One sheet of the toothed inner part of a servo motor's stator. The sheets form a pack 45 mm long.

- Rotor: 43.1 mm outside, ten poles, 3000 rpm, so the field alternates at 250 Hz. The rotor's own sheets are 39.4 mm across.
- Twelve wound bobbins are pushed on from outside, every 30°. Their holes are 5.52 mm wide, and they sit between radius 23 and 32.7 mm.
- A yoke ring then slides over along the axis. It has twelve notches, 5.46 mm wide, with floors at radius 34.43 mm.
- The pack must stay in one piece while bobbins and yoke go on.
- Peak torque 7.2 N m; winding near 130 °C.
- 2,500,000 sheets a year.

Bobbins that come from outside need straight teeth with open ends, yet twelve loose teeth would be hard to hold round. So the teeth stand on a ring of shoes, joined by bridges.

A bridge short-circuits some flux, so it is only 0.38 mm at its thinnest. Against a 5.4 mm tooth it can carry about 7 % of the tooth's flux. The shoes widen to 7.8 mm at radius 23, which stops the bobbin, and the slots between them are 4.1 to 4.3 mm wide outside the bridges.

The teeth run parallel at 5.4 mm and end at radius 34.4, with 0.03 mm to the yoke's notch on each side and at the floor. The 44 mm bore leaves a gap of 0.45 mm to the rotor.

At 250 Hz I take 0.35 mm M270-35A to keep eddy losses low. The bridges don't hold one sheet to the next, so the steel is ordered with bonding varnish, which adds 0.01 mm a sheet, and 125 sheets are baked into one 45 mm pack before the first bobbin goes on. Millions of sheets call for a progressive die, and the rotor's sheet comes out of the bore's scrap first.

The part in CadQuery (millimetres):

```python
"""Stator star lamination."""

import math
import cadquery as cq

SLOTS = 12
SHEET_T = 0.35
STATOR_BORE = 44
TOOTH_W, TOOTH_TIP, SHOE, BRIDGE, SLOT_MOUTH = 5.4, 34.4, 23, 0.38, 4.5
TEETH = [90 + 360 / SLOTS * k for k in range(SLOTS)]


def turn(point, angle):
    """A point (x, y) turned about the origin by an angle in degrees."""
    x, y = point
    a = math.radians(angle)
    return (x * math.cos(a) - y * math.sin(a), x * math.sin(a) + y * math.cos(a))


def round_teeth(corners):
    """Corners (along the tooth, across it) repeated on all twelve teeth."""
    return [turn(c, a) for a in TEETH for c in corners]


def star_outline():
    """Teeth on a ring of shoes, which thin bridges join."""
    half, pitch = TOOTH_W / 2, 180 / SLOTS
    bridge = turn((STATOR_BORE / 2 + BRIDGE, -SLOT_MOUTH / 2 + 0.2), pitch)
    side = [(TOOTH_TIP, half), (SHOE, half), (SHOE, SHOE * math.tan(math.radians(pitch)) - SLOT_MOUTH / 2), bridge]
    return round_teeth([(x, -y) for x, y in side[::-1]] + side)


def is_round(edge):
    """Tooth tips and bridge ends are round; the corners of the shoes stay sharp."""
    center = edge.Center()
    return not SHOE < math.hypot(center.x, center.y) < SHOE + 1


sheet = (
    cq.Workplane("XY")
    .polyline(star_outline())
    .close()
    .extrude(SHEET_T)
    .edges("|Z")
    .filter(is_round)
    .fillet(0.3)
    .faces(">Z")
    .workplane(origin=(0, 0, 0))
    .hole(STATOR_BORE)
)

result = sheet
```
